- Function: one of four brackets that hang a drone's battery tray from two 10 mm bars.
- Measure from the bar's axis; "inner" is towards the battery.
- The bar passes through a rubber grommet with a groove 12 mm across and 4.5 mm wide. Its flanges are 15 mm and, on the tapered side that is pushed through, 13.2 mm across, and reach 5.3 mm to each side.
- The tray's top face is 26 mm below the axis. The tray is 2 mm thick, with two countersunk holes, 5 mm inwards and 0.5 mm outwards, for tapping screws 2.2 x 6.5 mm from below.
- The battery's side is 9 mm inwards of the axis.
- A hard landing puts about 3 N on each bracket. The battery is also pushed in along the bars, which tries to tip the bracket fore and aft.
- Dry outdoor use; 4,000 a year.

Tipping shapes this bracket more than weight does. The grommet's groove allows a web only 4.5 mm thick, and both screws lie in one line across the bar. On that web alone the foot would rock fore and aft.

So a skirt 2 mm thick and 18 mm long runs down the outer side and widens the foot to four times the web. It slopes inwards from the eye to the tray and passes the grommet's flanges with about 1 mm to spare.

The inner side is flat, 8 mm from the axis, to let the battery by. An opening of 9 x 6 mm under the eye removes nylon that 3 N does not need. Two 1.7 mm pilots, 5.5 mm deep, take the 4.6 mm of screw that passes the tray.

I mould it in PA6-GF30, parted through the web, with one slide for the foot and pilots.

The model, in build123d:

```python
"""Carrier. The rail runs along X through the origin; the skirt is on the outer side, +y."""

from build123d import *

TAPPING_PILOT = 1.7
RAIL_Z = 162
EYE_D = 12
EYE_OUT = 19
EYE_T = 4.5
PILOT_DEPTH = 5.5
EYE_FLAT = 8  # from the bar's axis to the flat inner side, 1 mm clear of the battery
CARRIER_FOOT = 3
CARRIER_SCREWS = (-5, 0.5)
SKIRT_LENGTH = 18
SKIRT_T = 2
TRAY_TOP = 136
UP = (Align.CENTER, Align.CENTER, Align.MIN)


def outline(points, plane=Plane.XY, radius=0):
    """A closed polygon on a plane, its corners rounded."""
    area = sum(a[0] * b[1] - b[0] * a[1] for a, b in zip(points, [*points[1:], points[0]]))
    face = Face(Wire.make_polygon([(*p, 0) for p in (points if area > 0 else points[::-1])]))
    return plane * (face.fillet_2d(radius, face.vertices()) if radius else face)


CARRIER_H = RAIL_Z - TRAY_TOP

eye = EYE_OUT / 2
with BuildPart() as carrier:
    with BuildSketch(Plane.YZ):
        Circle(eye)
        add(outline([(-eye, 0), (-eye, -CARRIER_H), (CARRIER_FOOT + 1, -CARRIER_H), (eye + 0.5, 0)]))
        Circle(EYE_D / 2, mode=Mode.SUBTRACT)
        with Locations((-1, -EYE_D - 2)):
            SlotOverall(9, 6, mode=Mode.SUBTRACT)
        split(bisect_by=Plane.YZ.offset(-EYE_FLAT))
    extrude(amount=EYE_T / 2, both=True)
    extrude(outline([(eye, 2), (CARRIER_FOOT - 0.5, -CARRIER_H - 2), (CARRIER_FOOT - 0.5 + SKIRT_T, -CARRIER_H - 2), (eye + SKIRT_T, 2)], Plane.YZ), SKIRT_LENGTH / 2, both=True, taper=1)
    split(bisect_by=Plane.XY.offset(-CARRIER_H))
    with Locations(*[(0, y, -CARRIER_H) for y in CARRIER_SCREWS]):
        Cylinder(TAPPING_PILOT / 2, PILOT_DEPTH, align=UP, mode=Mode.SUBTRACT)

result = carrier.part
```
